Design the hub for the wheels of a children's scooter, two on each, so 120,000 a year. It holds two 608 bearings (22 mm across, 7 mm wide) with their outer faces 22 mm apart and a loose spacer, 12 mm across and 8 mm long, between their inner rings, and it runs between frame ends 26 mm apart; a polyurethane tyre, 120 mm across and 23 mm wide, is poured round it afterwards and cured warm. The wheel sees 1,000 N on a hard landing and up to 400 N of brake drag at the tread, which must neither turn the tyre nor peel it off, outdoors and down to -10 °C.

I mould it in polypropylene, an impact copolymer that stays tough in frost. Polyurethane doesn't bond to it, so shape has to hold the tyre. The rim carries a T in section: a 2.5 mm web with 18 holes of 4 mm, and on it a ring 104 mm across and 11 mm wide. The tyre flows through the holes and behind the ring.

The bearing seats are 21.8 mm, 0.2 tight, with 1 mm shoulders. A landing presses on them with only 1,000 / (2 x 22 x 7) = 3.2 MPa. Between them a thin web with a 12.8 mm bore keeps the loose spacer in line for the axle bolt.

A solid disc of this width would sink and cool slowly. So 27 tapered slots run right through it, and leave ribs from about 2 mm thick at the boss to 4.6 mm at the rim. Everything draws from the two sides.

The model, in CadQuery:

```python
"""Hub."""

import math
import cadquery as cq

WHEEL_W = 23
HUB_R = 43
HUB_W = 22
BOSS_R = 13.5
SLOTS, SLOT_IN, SLOT_OUT = 27, (15.5, 0.8), (38.8, 2.2)  # each end of a slot: its place and its radius
KEY_R, KEY_W, KEY_T, KEY_HOLES = 52, 11, 2.5, 18  # pierced ring that keys the tyre
BEARING_D = 22
BEARING_W = 7
SEAT_D = BEARING_D - 0.2
SPACER_D = 12


def hub_section():
    """Half the hub's section, before the slots and the key holes."""
    rim, boss, seat, shoulder = WHEEL_W / 2, HUB_W / 2, SEAT_D / 2, HUB_W / 2 - BEARING_W
    web = SPACER_D / 2 + 0.4  # keeps the inner spacer in line for the bolt
    side = [(web, 0), (web + 0.1, 1), (seat - 1.1, 1), (seat - 1, shoulder), (seat, shoulder), (seat, boss - 0.7), (seat + 0.4, boss), (BOSS_R, boss),
            (BOSS_R + 1, boss - 1), (HUB_R - 2, rim), (HUB_R, rim), (HUB_R + 0.2, KEY_T / 2), (KEY_R - KEY_T - 0.1, KEY_T / 2),
            (KEY_R - KEY_T, KEY_W / 2), (KEY_R - 0.1, KEY_W / 2), (KEY_R, 0)]
    return cq.Workplane("XZ").polyline([(r, -z) for r, z in side] + side[-2:0:-1]).close()


(r0, w0), (r1, w1) = SLOT_IN, SLOT_OUT
lean = math.asin((w1 - w0) / (r1 - r0))
dx, dy = math.sin(lean), math.cos(lean)
slot = (
    cq.Workplane("XY")
    .moveTo(r0 - w0 * dx, w0 * dy)
    .threePointArc((r0 - w0, 0), (r0 - w0 * dx, -w0 * dy))
    .lineTo(r1 - w1 * dx, -w1 * dy)
    .threePointArc((r1 + w1, 0), (r1 - w1 * dx, w1 * dy))
    .close()
    .extrude(WHEEL_W / 2 + 0.5, both=True, taper=-0.6)
)

hub = hub_section().revolve(360, (0, 0, 0), (0, 1, 0))
for i in range(SLOTS):
    hub = hub.cut(slot.rotate((0, 0, 0), (0, 0, 1), 360 * i / SLOTS))
hub = (
    hub.copyWorkplane(cq.Workplane("XY", origin=(0, 0, WHEEL_W)))
    .polarArray((HUB_R + KEY_R - KEY_T) / 2, 0, 360, KEY_HOLES)
    .hole(4)
)

result = hub
```
